A robot's supply cables plug in behind its cast base. This enclosure carries the plugs and covers the wiring.

Datum: the base's ledge, its mid-plane, and the line of four M5 threads in it, at ±45 and ±130 mm.
- The base is at most 294 mm wide here and ends at most 14 mm behind the thread line, 11 mm at the ledge. In front, the ledge ends 12 mm from that line, at a step 10 mm high.
- A separate floor plate lies 152 mm below the ledge. It reaches 140 mm behind the thread line, where a lip turns up and leans forward, 67° from level. The lip has M4 nuts at −52 and +42 mm, 12 mm above the floor, where its rear face is 136 mm behind the thread line.
- Three connectors: flange 43 × 113 mm, cut-out 35 × 82, M4 screws at 32 × 103. Cables of 16 to 20 mm hang from them.
- A battery lid, 58 × 96 mm with M4 screws at 46 × 84, on top. What hangs under it is 30 × 64 mm.
- One M5 earth point inside.
- Welding shop, indoors. 400 a year.

One piece of 2.5 mm DC01 sheet, laser-cut and folded three times, makes the top, two sides and back. At 400 a year this needs no tool of its own.

The back follows the floor's lip at 67°. That slope lets the plugs face up and back while their cables hang from the lower end. The panel is 163 mm long, enough for the 113 mm connector flanges and the lip screws below them. The connectors stand 95 mm apart, which leaves 52 mm between flanges for fingers. The side walls pass 1 mm outside the base at its widest.

The sheet is too thin for durable threads, so 17 clinch nuts take the connector, lid and earth screws. The battery window is 34 × 70 mm, so the pack lifts out with its lid. Powder coating protects the steel, but it also insulates, so the earth point must be masked to give its lug bare metal. The box is too large to tumble, so its cut edges want deburring by hand first.

CAD program (build123d, mm):

```python
"""Connector box. z = 0 is the base's ledge and y = 0 its mid-plane; the line of M5 threads is at x = -208.

The back is toward -x, and +y is to the left as seen from behind.
"""

import math
from typing import NamedTuple
from build123d import *

PITCH = {3: 0.5, 4: 0.7, 5: 0.8, 6: 1, 8: 1.25, 10: 1.5, 12: 1.75, 16: 2, 22: 1, 36: 1.5}
CLEARANCE = {3: 3.4, 4: 4.5, 5: 5.5, 6: 6.6, 8: 9, 10: 11, 12: 13.5, 16: 18}
CAP_HEAD = {3: 5.5, 4: 7, 5: 8.5, 6: 10, 8: 13, 10: 16, 12: 18}  # ISO 4762
CLINCH = {4: (5.4, 7.9), 5: (6.4, 8.7)}
DRILL_POINT = 0.18  # height of a 140 degree point, in diameters


def grid(width, height, centre=(0, 0)):
    return [(centre[0] + u * width / 2, centre[1] + v * height / 2) for u, v in ((-1, -1), (1, -1), (1, 1), (-1, 1))]


def shifted(spots, centre):
    return [(centre[0] + u, centre[1] + v) for u, v in spots]


def frame(u0, u1, v0, v1, radius=0):
    return [(u0, v0, radius), (u1, v0, radius), (u1, v1, radius), (u0, v1, radius)]


def oblong(width, height, radius=0, centre=(0, 0)):
    return [(*spot, radius) for spot in grid(width, height, centre)]


class Via(NamedTuple):
    """Between two corners of an outline: the side is an arc through this point."""

    u: float
    v: float


def outline(corners):
    """A sketch through corners (u, v, edge): a positive edge is a radius, a negative one a chamfer."""
    ends = [(k, c) for k, c in enumerate(corners) if not isinstance(c, Via)]
    with BuildSketch() as sketch:
        with BuildLine():
            for (k, a), (_, b) in zip(ends, ends[1:] + ends[:1]):
                via = corners[(k + 1) % len(corners)]
                if isinstance(via, Via):
                    ThreePointArc(a[:2], tuple(via), b[:2])
                else:
                    Line(a[:2], b[:2])
        make_face()
        for _, (u, v, *edge) in ends:
            if edge and edge[0]:
                corner = sketch.vertices().sort_by_distance((u, v, 0))[0]
                (fillet if edge[0] > 0 else chamfer)(corner, abs(edge[0]))
    return sketch.sketch


class Side(NamedTuple):
    """A face of a piece: its sketch plane, and whether it looks along that plane's normal (1) or against it (-1)."""

    plane: Plane
    way: int

    @property
    def normal(self):
        return self.plane.z_dir * self.way

    def at(self, u=0, v=0, lift=0):
        return Location(Plane(self.plane.from_local_coords((u, v, lift * self.way)), self.plane.x_dir, self.normal))


def up(z):
    return Side(Plane.XY.offset(z), 1)


def slab(corners, side, height, draft=0, edge=0):
    """An outline extruded out of a side, with draft and a rounded far edge."""
    with BuildPart() as body:
        extrude(outline(corners), amount=abs(height), taper=draft)
        if edge:
            fillet(body.faces().sort_by(Axis.Z)[-1].edges(), edge)
        if side.way * height < 0:
            mirror(about=Plane.XY, mode=Mode.REPLACE)
    return side.plane.location * body.part


def turned(profile, axis="Z", centre=(0, 0)):
    """A profile of (radius, place along the axis) revolved about an axis through centre."""
    plane, line, origin = {"X": (Plane.YX, Axis.X, (0, *centre)), "Y": (Plane.XY, Axis.Y, (centre[0], 0, centre[1])), "Z": (Plane.XZ, Axis.Z, (*centre, 0))}[axis]
    with BuildPart() as body:
        revolve(plane.location * outline(profile), axis=line)
    return Pos(origin) * body.part


class Holes(NamedTuple):
    """Like holes in a side. thread: tapped so deep, and d is the thread's size. sink: a counterbore (d, depth)."""

    side: Side
    spots: list
    d: float
    depth: float
    thread: float = 0
    sink: tuple = ()
    reamed: bool = False

    @property
    def core(self):
        return round(self.d - PITCH[self.d], 1) if self.thread else self.d

    def seats(self, lift=0):
        return [self.side.at(*spot, lift - (self.sink[1] if self.sink else 0)) for spot in self.spots]

    def cutters(self):
        steps = [s for s in (self.sink, (self.d, self.thread) if self.thread else (), (self.core, self.depth)) if s]
        levels = [0.5, *(-depth for _, depth in steps)]
        wall = [(d / 2, z) for k, (d, _) in enumerate(steps) for z in levels[k : k + 2]]
        tool = turned([(0, levels[0]), *wall, (0, -self.depth - (DRILL_POINT * self.core if self.core <= 25 else 0))])
        return [self.side.at(*spot) * tool for spot in self.spots]


def clear(side, spots, size, through, sink=0):
    """Clearance holes for a screw of that size, with a counterbore so deep for its head."""
    return Holes(side, spots, CLEARANCE[size], through + 0.5, sink=(math.ceil(CAP_HEAD[size] + 0.6), sink) if sink else ())


def clinched(side, spots, size, through):
    """Holes in a sheet for clinch nuts, which sit on the far side of it."""
    return Holes(side, spots, CLINCH[size][0], through + 0.5)


class Pocket(NamedTuple):
    """All that lies inside an outline, from a side down to a flat floor."""

    side: Side
    corners: list
    depth: float

    def cutters(self):
        return [slab(self.corners, self.side, -self.depth)]


def machine(features):
    """Cuts named features from the piece that is being built."""
    for feature in features.values():
        add(feature.cutters(), mode=Mode.SUBTRACT)


class Flange(NamedTuple):
    """A leg folded from the edge start-end of a sheet, which lies to the edge's left; corners are (along the edge, out from the bend)."""

    start: tuple
    end: tuple
    angle: float
    corners: list

    def hinge(self, thickness):
        return Axis((*self.start, 2 * thickness if self.angle > 0 else -thickness), Vector(self.start) - Vector(self.end))

    def face(self, thickness, level=0):
        """The plane of the folded leg, so far above its underside; its u runs back along the edge from end."""
        flat = Plane((*self.end, level), Vector(self.start) - Vector(self.end), (0, 0, 1))
        return Plane(Face.make_rect(1, 1, flat).rotate(self.hinge(thickness), self.angle).center(), flat.x_dir, flat.z_dir.rotate(Axis((0, 0, 0), flat.x_dir), self.angle))


class Sheet(NamedTuple):
    """A piece of sheet on z = 0; every bend has an inner radius of one thickness."""

    thickness: float
    corners: list
    features: dict
    flanges: tuple = ()

    def part(self):
        with BuildPart() as sheet:
            extrude(outline(self.corners), amount=self.thickness)
            for leg in self.flanges:
                edge = Face(Wire.make_polygon([(*leg.start, 0), (*leg.end, 0), (*leg.end, self.thickness), (*leg.start, self.thickness)]))
                hinge = leg.hinge(self.thickness)
                revolve(edge, axis=hinge if leg.angle > 0 else hinge.reverse(), revolution_arc=abs(leg.angle))
                add(slab(leg.corners, Side(leg.face(self.thickness), 1), self.thickness))
            machine(self.features)
        return sheet.part


TRUNK_LEDGE = 152
BOX_FRONT = -197
BOX_SCREWS = [(-208, y) for y in (-130, -45, 45, 130)]
BOX_T, BOX_HALF, BOX_REAR, BOX_SLOPE = 2.5, 145.5, -283, 67
BOX_DEPTH, BOX_WALL = BOX_FRONT - BOX_REAR, TRUNK_LEDGE - BOX_T
BOX_BACK_L, BOX_OVERHANG = 163, 67
BOX_BACK = Flange((BOX_REAR, BOX_HALF), (BOX_REAR, -BOX_HALF), -BOX_SLOPE, [(0, 0), (2 * BOX_HALF, 0), (2 * BOX_HALF, 4), (2 * BOX_HALF + 2, 6), (2 * BOX_HALF + 2, BOX_BACK_L), (-2, BOX_BACK_L), (-2, 6), (0, 4)])
BOX_RIGHT = Flange((BOX_REAR, -BOX_HALF), (BOX_FRONT, -BOX_HALF), -90, [(0, 0), (BOX_DEPTH, 0), (BOX_DEPTH + 5, 3), (BOX_DEPTH + BOX_OVERHANG, BOX_WALL, 2), (0, BOX_WALL)])
BOX_LEFT = Flange((BOX_FRONT, BOX_HALF), (BOX_REAR, BOX_HALF), -90, [(BOX_DEPTH - u, *rest) for u, *rest in BOX_RIGHT.corners])
PANEL = Side(BOX_BACK.face(BOX_T, BOX_T), 1)
BOX_EARTH_AT = (24, 70)  # on the left wall
PLUGS = [(BOX_HALF + y, 68) for y in (-100, -5, 90)]
PLUG_WINDOW = (35, 82)
PLUG_SCREWS = grid(32, 103)
LID_AT = (-247, -92)
LID_WINDOW = (34, 70)
LID_SCREWS = grid(46, 84)
FLOOR_LIP_SCREWS = [(BOX_HALF + y, 150) for y in (-52, 42)]
CONNECTOR_BOX_SHEET = Sheet(BOX_T, frame(BOX_REAR, BOX_FRONT, -BOX_HALF, BOX_HALF), {
    "Box screws": clear(up(BOX_T), BOX_SCREWS, 5, BOX_T),
    "Battery window": Pocket(up(BOX_T), oblong(*LID_WINDOW, 4, LID_AT), BOX_T),
    **{f"Plug window {k}": Pocket(PANEL, oblong(*PLUG_WINDOW, 2, spot), BOX_T) for k, spot in enumerate(PLUGS, 1)},
    "Floor screws": clear(PANEL, FLOOR_LIP_SCREWS, 4, BOX_T),
    "Lid nuts": clinched(up(BOX_T), shifted(LID_SCREWS, LID_AT), 4, BOX_T),
    "Socket nuts": clinched(PANEL, [screw for spot in PLUGS for screw in shifted(PLUG_SCREWS, spot)], 4, BOX_T),
    "Earth nut": clinched(Side(BOX_LEFT.face(BOX_T, BOX_T), 1), [BOX_EARTH_AT], 5, BOX_T),
}, (BOX_BACK, BOX_RIGHT, BOX_LEFT))


def lift(height):
    return Pos(0, 0, height)


result = CONNECTOR_BOX_SHEET.part()
```
